A robot joint's output angle has to be read at the far end of the joint, and a 5 mm cable must run along the same axis. Counting from the part's lower end, the output carrier offers a 6.95 mm seat up to 4.1 mm, with a stop below it that has a 6 mm hole. Above that come gear shafts with bores of 8 and, from 25.7 to 49.1 mm, 7.5 mm, then a 7 mm ball bearing from 49.4 to 52.4 that must slide on. A ring magnet with a 7.1 mm bore, 4 mm long, has to sit at 53.2 mm, and a fixed boss with an 8.2 mm bore ends at 61.1. The shafts turn at up to 4,160 rpm around it. It carries hardly any torque, must not disturb the magnet's field, and has to be drawn out by its upper end; 1,500 a year.

Cable and gear shafts leave room only for a thin tube: 6 mm inside and 6.99 mm outside, with a wall of 0.5 mm. It clears the tighter shaft by 0.26 mm all round, and the bearing slides on.

Stainless 303 is practically non-magnetic and turns well. The outside is ground afterwards for the bearing and the seat.

The lower end is 0.04 mm tight in its seat, so no screw or key takes up room. That squeeze probably strains so thin a wall past its yield point, so grip and bore have to be tested after pressing.

A 7.9 mm collar, 0.5 mm thick, sets the magnet's height and stays 0.3 mm above the bearing. Over the collar the tube is 7 mm, which leaves the magnet 0.1 mm for adhesive. The tube is 60.6 mm long: its free end stands above the magnet to be gripped, 0.5 mm short of the boss's end.

CAD program (build123d, mm):

```python
"""Encoder rod. The hollow shaft: the next joint's cable runs in its bore, and it brings the output's angle up to the board. It goes in after the rotor, and is drawn out by its free end. Levels (_Z) count up from the joint's mounting face, 0.6 mm above the rod's lower end; the solid's origin is that lower end."""

import math
from build123d import *

LEAD = 0.3  # lead-in chamfer
BEARING_SLIP = 0.01  # a journal that slides into its bearing is so much under the bore
MR117 = (7, 11, 3)
ROD_JOURNAL = MR117[0] - BEARING_SLIP
ROD_D, ROD_BORE, ROD_Z, ROD_TOP_Z, COLLAR_D, COLLAR_T = 7, 6, -0.6, 60, 7.9, 0.5
JOINT_MAGNET_Z = 52.6


def broken(rows):
    """Corners (diameter, z) of a turned outline; a third number chamfers that corner."""
    out = []
    for k, (d, z, *edge) in enumerate(rows):
        if not edge:
            out.append((d, z))
            continue
        for other in (rows[k - 1], rows[(k + 1) % len(rows)]):
            share = edge[0] / math.hypot((other[0] - d) / 2, other[1] - z)
            out.append((d + (other[0] - d) * share, z + (other[1] - z) * share))
    return out


def half_section(rows, base=0):
    """The section to revolve, with the level base at the piece's origin."""
    with BuildSketch(Plane.XZ, mode=Mode.PRIVATE) as section:
        with BuildLine():
            Polyline(*[(d / 2, z - base) for d, z in broken(rows)], close=True)
        make_face()
    return section.sketch


COLLAR_Z = JOINT_MAGNET_Z - COLLAR_T
ROD = [(ROD_BORE, ROD_Z), (ROD_JOURNAL, ROD_Z, LEAD), (ROD_JOURNAL, COLLAR_Z), (COLLAR_D, COLLAR_Z), (COLLAR_D, JOINT_MAGNET_Z), (ROD_D, JOINT_MAGNET_Z), (ROD_D, ROD_TOP_Z), (ROD_BORE, ROD_TOP_Z, LEAD)]

with BuildPart() as rod:
    revolve(half_section(ROD, ROD_Z), Axis.Z)

result = rod.part
```
